Each end of an underwater auger needs a piece that joins its tube to a stub shaft, two per machine and 120 a year. Datum: the tube's end face, positive outward.

The tube is 60 × 2.5 mm, and your piece is welded to it. The stub shaft is 19.95 mm across and enters from outside as far as −32 mm; a 34 mm collar on it begins at +4 mm. A fitted M6 bolt crosses tube, piece and shaft at −18 mm and carries up to 120 N m in a jam.

A gauge disc with a 60.3 mm bore is welded on from +13 to +18 mm. A fixed bearing housing has a nose 52 mm across that starts at +7.5 mm and meets a shoulder at +25.5 mm. Its seal lies inside the nose, and silt must be kept away from it.

Both stubs have to lie in one line.

One turned piece of 316 can close the tube, hold the shaft and shield the seal.

The inner part is 54.8 mm across and 32 mm long, an easy fit in the 55 mm bore. Beyond the shoulder the outside is 60 mm, flush with the tube, and the gauge disc slides onto it.

The shaft's bore is 20 mm. In a jam of 120 N m each side of the bolt carries 120/0.020 = 6 kN on 17.4 mm of hole wall, or 57 MPa.

The outer end is a skirt with a 54 mm bore, which runs round the housing's nose with 1 mm all round. It ends 1 mm short of the housing's shoulder, so grit has to turn a narrow corner to reach the seal.

Welding pulls such a piece out of true. It is therefore turned with stock in its bore, and both plugs are bored and cross-drilled on the finished auger.

The model, in build123d:

```python
"""Auger plug, as finished on the welded auger. z = 0 is its inner end, 32 mm inside the tube's end face, and z points outward."""

import math
from build123d import *

T5 = 4.76
T10 = 9.53
LEFT, RIGHT = 1, -1
SIDES = (LEFT, RIGHT)
STUB_BORE = 20
BOX_Z = 158
BOX_SIZE = (280, 210)
BOX_WALL = 40
BOX_R = 6
FLOOR_TOP = BOX_Z + T10
PORT_Y, PORT_Z = [31 * (k - 2.5) for k in range(6)], 188
PORT_BORE, PORT_SEAT, PORT_SUNK, PORT_EDGE = 16.27, 27, 0.6, 0.3
SEAT_Y = 196.5
AUGER_TUBE = 60
AUGER_WALL = 2.5
STUB_FROM, PLUG_IN = SEAT_Y - 64.5, 32
SHEAR_Y = 146
SHEAR_HOLE = 6.03
CORNERS = 132
PLUG_STEPS = [(AUGER_TUBE - 2 * AUGER_WALL - 0.2, PLUG_IN), (AUGER_TUBE, 24.5)], [(STUB_BORE, PLUG_IN + 3.8), (54, 20.7)]  # its skirt runs round the housing's nose and keeps grit from the seal


def steps_outline(outside, inside, edge=0.5):
    """The half section (r, z) of a turned piece, with a chamfer on each outer corner."""
    def wall(steps):
        ends = [sum(length for _, length in steps[:k]) for k in range(len(steps) + 1)]
        return [(d / 2, z) for k, (d, _) in enumerate(steps) for z in ends[k:k + 2]]

    outer, inner = wall(outside), wall(inside)
    if not inner or outer[-1][1] - inner[-1][1] > 0.01:
        inner += [(0, inner[-1][1] if inner else 0), (0, outer[-1][1])]
    corners, points = [Vector(p) for p in outer + inner[::-1]], []
    for a, b, c in zip(corners[-1:] + corners, corners, corners[1:] + corners[:1]):
        size = min(edge, (a - b).length, (c - b).length)
        if b.X and b.X < CORNERS / 2 and (b - a).cross(c - b).Z > 0 and size > 0.1:
            points += [b + (a - b).normalized() * size, b + (c - b).normalized() * size]
        else:
            points.append(b)
    points = [(round(p.X, 4), round(p.Y, 4)) for p in points]
    return [p for p, q in zip(points, points[1:] + points[:1]) if p != q]


def half_section(points):
    return Plane.XZ * Face(Wire.make_polygon(points))


def turn(steps, edge=0.5):
    revolve(half_section(steps_outline(*steps, edge)), Axis.Z)


def sink(places, *wall):
    """A hole at each place, going down its z: wall is (diameter, depth) from the mouth on."""
    points = [(0, 0), *((d / 2, -depth) for d, depth in wall)] + [(0, -wall[-1][1])] * bool(wall[-1][0])
    with Locations(*places):
        add(Solid.revolve(half_section(points), 360, Axis.Z), mode=Mode.SUBTRACT)


def drilled(places, d, depth):
    sink(places, (d, 0), (d, depth))


def at(point, z_dir, x_dir=(1, 0, 0)):
    return Plane(point, x_dir, z_dir).location


def forward(x, y=0, z=0):
    return at((x, y, z), (1, 0, 0), (0, 1, 0))


def panel(corners, facing, rounded=None):
    """A flat panel of sheet through corners on its outer face; rounded gives radii by corner number."""
    face = Face(Wire.make_polygon(corners))
    for k, radius in (rounded or {}).items():
        face = face.fillet_2d(radius, [face.vertices().sort_by_distance(corners[k])[0]])
    return face if face.normal_at().dot(Vector(facing)) > 0 else -face


def break_free_edges(slab, normal, folds, size):
    """A chamfer round a panel, on both faces, but for the edges on its folds, each a point and a direction."""
    folded = lambda e: any(abs((e @ 0.5 - point).dot(along.cross(normal))) < 1e-3 for point, along in folds)
    free = [e for e in slab.faces().filter_by(Plane((0, 0, 0), z_dir=normal)).edges() if not folded(e)]
    return slab.chamfer(size, None, free) if size and free else slab


def fold(thick, panels, bends, edge=0):
    """Sheet metal from its panels. Each bend is (panel, panel, inside radius, a point on their sharp corner)."""
    panels, lines, folds = list(panels), [], [[] for _ in panels]
    normals = [p.normal_at() for p in panels]
    for i, j, radius, corner in bends:
        corner, along = Vector(corner), normals[i].cross(normals[j]).normalized()
        angle = normals[i].get_angle(normals[j])
        ridge = (panels[j].center() - corner).dot(normals[i]) < 0
        skin = radius + thick * ridge
        setback, tangents = skin * math.tan(math.radians(angle / 2)), []
        for k in (i, j):
            across = along.cross(normals[k])
            across *= math.copysign(1, across.dot(panels[k].center() - corner))
            tangents.append(corner + across * setback)
            folds[k].append((tangents[-1], along))
            panels[k] = panels[k].split(Plane(tangents[-1], z_dir=across), Keep.TOP).faces()[0]
        lines.append((i, j, along, angle, tangents, tangents[0] + normals[i] * (-skin if ridge else skin)))
    solids = [break_free_edges(Solid.extrude(p, n * -thick), n, folds[k], edge) for k, (p, n) in enumerate(zip(panels, normals))]
    for i, j, along, angle, tangents, centre in lines:
        spans = [[(Vector(v) - t).dot(along) for v in panels[k].vertices() if (Vector(v) - t).cross(along).length < 1e-4] for k, t in zip((i, j), tangents)]
        a, b = (tangents[0] + along * s for s in (max(map(min, spans)), min(map(max, spans))))
        section = Face(Wire.make_polygon([a, b, b - normals[i] * thick, a - normals[i] * thick]))
        solids.append(Solid.revolve(section.chamfer_2d(edge, edge, section.vertices()) if edge else section, angle, Axis(centre, along)))
    add(solids[0].fuse(*solids[1:]))


def make_housing_wall():
    """Half of the wall of the machine's electronics housing; the plug doesn't use it."""
    x, y = (v / 2 for v in BOX_SIZE)
    upright = lambda a, b, facing: panel([(*a, 0), (*b, 0), (*b, BOX_WALL), (*a, BOX_WALL)], facing)
    with BuildPart() as wall:
        fold(T5, [upright((x, -y), (x, y), (1, 0, 0)), *(upright((x, s * y), (0, s * y), (0, s, 0)) for s in SIDES)],
             [(0, 1, BOX_R, (x, y, 0)), (0, 2, BOX_R, (x, -y, 0))])
        sink([forward(x, port, PORT_Z - FLOOR_TOP) for port in PORT_Y], (PORT_SEAT, 0), (PORT_SEAT, PORT_SUNK),
             (PORT_BORE + 2 * PORT_EDGE, PORT_SUNK), (PORT_BORE, PORT_SUNK + PORT_EDGE), (PORT_BORE, T5))
    return wall.part


def shear_hole(z):
    drilled([forward(AUGER_TUBE, 0, z)], SHEAR_HOLE, 2 * AUGER_TUBE)


wall = make_housing_wall()

with BuildPart() as plug:
    turn(PLUG_STEPS)
    shear_hole(SHEAR_Y - STUB_FROM)

result = plug.part
```
